We need 400 landing-leg struts a year for a 10 kg multirotor that stands on two legs, each leaning 15° sideways from upright. Measured down the leg from its pivot, a metal socket of 25.1 mm bore runs from its seat at 28 mm to its mouth at 50 mm, with an M3 cross bolt fore and aft at 39 mm; at the bottom, a 25 mm clamp seats the strut's end at 377 mm and has an M2.5 bolt across, sideways, at 356 mm. The skid's axis lies at 389 mm, where a hard landing pushes up with 147 N.

The two seats set the length at 349 mm and the socket sets the outside at 25 mm. What remains is the wall and the material.

The landing force has a part square to the leg of 147 × sin 15° = 38 N. It acts 339 mm from the socket's mouth, where the strut is worst loaded: 12.9 N m. A 1 mm wall gives a section modulus of 435 mm³, so bending is 30 MPa, and compression adds 2 MPa. Phenolic laminate tube carries that and weighs about 36 g at this size, which matters because the leg is lifted in flight.

The tube is sawn square and drilled in a jig: 3.2 mm through, 11 mm from the top, and 2.7 mm through, 21 mm from the bottom, at right angles to the first. The upper hole runs fore and aft, so it lies on the neutral axis of the sideways bending, and the socket supports it.

The part in FreeCAD (millimetres):

```python
"""Leg tube. Origin in the middle of its lower end, 377 mm down from the leg's pivot; +z runs up the leg, y fore and aft."""

import FreeCAD as App
import Part
from FreeCAD import Vector

X, Y, Z = Vector(1, 0, 0), Vector(0, 1, 0), Vector(0, 0, 1)
CLEAR = {1.6: 1.8, 2: 2.2, 2.5: 2.7, 3: 3.4, 4: 4.5}
TUBE_WALL = 1
LEG_L = 389
LEG_D = 25
LEG_TUBE_L = 349
LEG_START = 28
LEG_BOLT = 11
TEE_BOLT_Z = 33


def rounds(d, point, way, length):
    return Part.makeCylinder(d / 2, length, Vector(*point), way)


TEE_SEAT = LEG_L - LEG_START - LEG_TUBE_L


def make_leg_tube():
    part = rounds(LEG_D, (0, 0, 0), Z, LEG_TUBE_L)
    part = part.cut(rounds(LEG_D - 2 * TUBE_WALL, (0, 0, 0), Z, LEG_TUBE_L))
    part = part.cut(rounds(3.2, (0, -LEG_D, LEG_TUBE_L - LEG_BOLT), Y, 2 * LEG_D))
    part = part.cut(rounds(CLEAR[2.5], (-LEG_D, 0, TEE_BOLT_Z - TEE_SEAT), X, 2 * LEG_D))
    return part


result = make_leg_tube()
Part.show(result)
```
